Rain must be kept out of an eight-sided electronics box whose flat rim is 7 mm wide, with four sides 46 mm and four corner faces 48 mm from the centre. A 1 mm aluminium lid of the same outline is held by only four M2.5 screws, 39.5 mm from the centre toward the four sides, where round pads of 10.6 mm widen the rim, and it stops on 5.5 mm round posts that stand 1.4 mm above the rim. The lid comes off for repairs and must not bow; 100 seals a year.

Four screws on a 1 mm lid can't press a hard gasket evenly, so the seal has to be soft: closed-cell foam, 2 mm thick. Open cells would let the rain through. The posts stop the lid at 1.4 mm, which squeezes it by 30 % however hard the screws are turned.

The band is 3.2 mm wide, less than half the rim, to keep the force on the lid low. It lies 0.2 mm inside the edge. At each screw it widens into a 10 mm disc with a 5.8 mm hole, which clears the post and seals round it. The discs also locate the gasket during assembly.

It is flat and has one thickness, so it is laser-cut from sheet and needs no tool.

The model, in CadQuery:

```python
"""Node gasket."""

import math
import cadquery as cq

FOAM_T = 2
NODE_HALF = 46
NODE_CORNER = 48
LID_SCREWS = [(39.5, 0), (-39.5, 0), (0, 39.5), (0, -39.5)]


def octagon(depth=0):
    """The box's plan: four sides, and four corner faces."""
    half = NODE_HALF - depth
    short = (NODE_CORNER - depth) * math.sqrt(2) - half
    return [
        (half, -short), (half, short),
        (short, half), (-short, half),
        (-half, short), (-half, -short),
        (-short, -half), (short, -half),
    ]


def node_plate(depth, radius):
    """A foam plate of the box's plan, moved inward by depth, with rounded corners."""
    return cq.Workplane("XY").polyline(octagon(depth)).close().extrude(FOAM_T).edges("|Z").fillet(radius)


def rounds(d, centres):
    """Bosses or holes of one diameter through the foam."""
    return cq.Workplane("XY").pushPoints(centres).circle(d / 2).extrude(FOAM_T)


gasket = (
    node_plate(0.2, radius=2)
    .cut(node_plate(3.4, radius=2))
    .union(rounds(10, LID_SCREWS))
    .cut(rounds(5.8, LID_SCREWS))
)

result = gasket
```
